A tyre tread depth gauge stands on this foot, which bridges the groove while a probe goes down through it. Measure x from the measuring face, y from the centre line and z from the back.

- Bridge at least 55 mm of tread; stay within 75 mm.
- Hold the gauge's beam square to the face. Its end, 15.5 x 3.2 mm with 1 mm edge chamfers, reaches to x 11 with its back at z 2.7. It has M2 tapped holes along z at x 15.5, y ±5, and a groove for the probe along the middle of its back, 4.8 mm wide and 1.8 mm deep, open at the end.
- Guide a 1.5 mm probe along x at y 0, z 3.5, with at most 0.12 mm of play. At assembly its tip arrives from behind, unseen.
- Stop the sliding head at x 20 against 100 N.
- Nothing may stand out behind z 0.
- Wet, gritty rubber; 10,000 a year.

Grit wears the measuring face, so the foot is 420 stainless steel: a laser-cut blank, milled, hardened and ground. The face is 65 x 7 mm. Behind it the sides taper to 21 mm at x 20, which leaves steel round the socket and a flat stop for the head.

The socket is 15.55 x 3.3 mm and 9 mm deep. Its 1 mm corner radii suit a small cutter, and the beam's chamfers clear them. Two holes countersunk from the back take screws that pull the beam on to the socket's floor, with their heads flush at z 0. The floor is 2.7 mm thick and the front wall 1 mm.

The probe's hole is 1.6 mm, so play is 0.1 mm. It guides over about 10.4 mm, and a 118 degree funnel from a 3.5 mm bore leads the tip in.

The part in CadQuery (millimetres):

```python
"""Base."""

import cadquery as cq

BASE_W, BASE_H, BASE_TOP, BASE_TOE, BASE_R = 65, 20, 21, 4.7, (5, 3)
BASE_T = 7
BEAM_Z = 2.7
TANG = 9
MORTISE_W, MORTISE_T, MORTISE_R, FUNNEL_D = 15.55, 3.3, 1, 3.5
BASE_SCREWS = [(15.5, 5), (15.5, -5)]
M2_CLEAR = 2.2
M2_SINK = 4.5
WIRE_D = 1.6
PROBE_HOLE = 1.6
PROBE_Z = BEAM_Z + WIRE_D / 2

side = [(0, BASE_W / 2), (BASE_TOE, BASE_W / 2), (BASE_H, BASE_TOP / 2)]
base = (
    cq.Workplane("XY")
    .polyline([(x, -y) for x, y in side] + side[::-1])
    .close()
    .extrude(BASE_T)
    .edges("|Z").edges(">>X[1]").fillet(BASE_R[0])
    .edges("|Z").edges(">X").fillet(BASE_R[1])
)

# mortise for the beam
mortise = (
    cq.Workplane("YZ", origin=(BASE_H, 0, BEAM_Z + MORTISE_T / 2))
    .rect(MORTISE_W, MORTISE_T)
    .extrude(-TANG)
    .edges("|X")
    .fillet(MORTISE_R)
)
base = base.cut(mortise)

# its funnel leads the probe into the guide
funnel = cq.Workplane("YZ", origin=(BASE_H, 0, PROBE_Z)).circle(FUNNEL_D / 2).extrude(-TANG)
base = (
    base.cut(funnel)
    .copyWorkplane(cq.Workplane("YZ", origin=(BASE_H - TANG, 0, PROBE_Z)))
    .pushPoints([(0, 0)])
    .cskHole(PROBE_HOLE, FUNNEL_D, 118, depth=BASE_H)
)

base = (
    base.faces("<Z")
    .workplane(origin=(0, 0, 0))
    .pushPoints(BASE_SCREWS)
    .cskHole(M2_CLEAR, M2_SINK, 90, depth=BEAM_Z + 1)
)

result = base
```
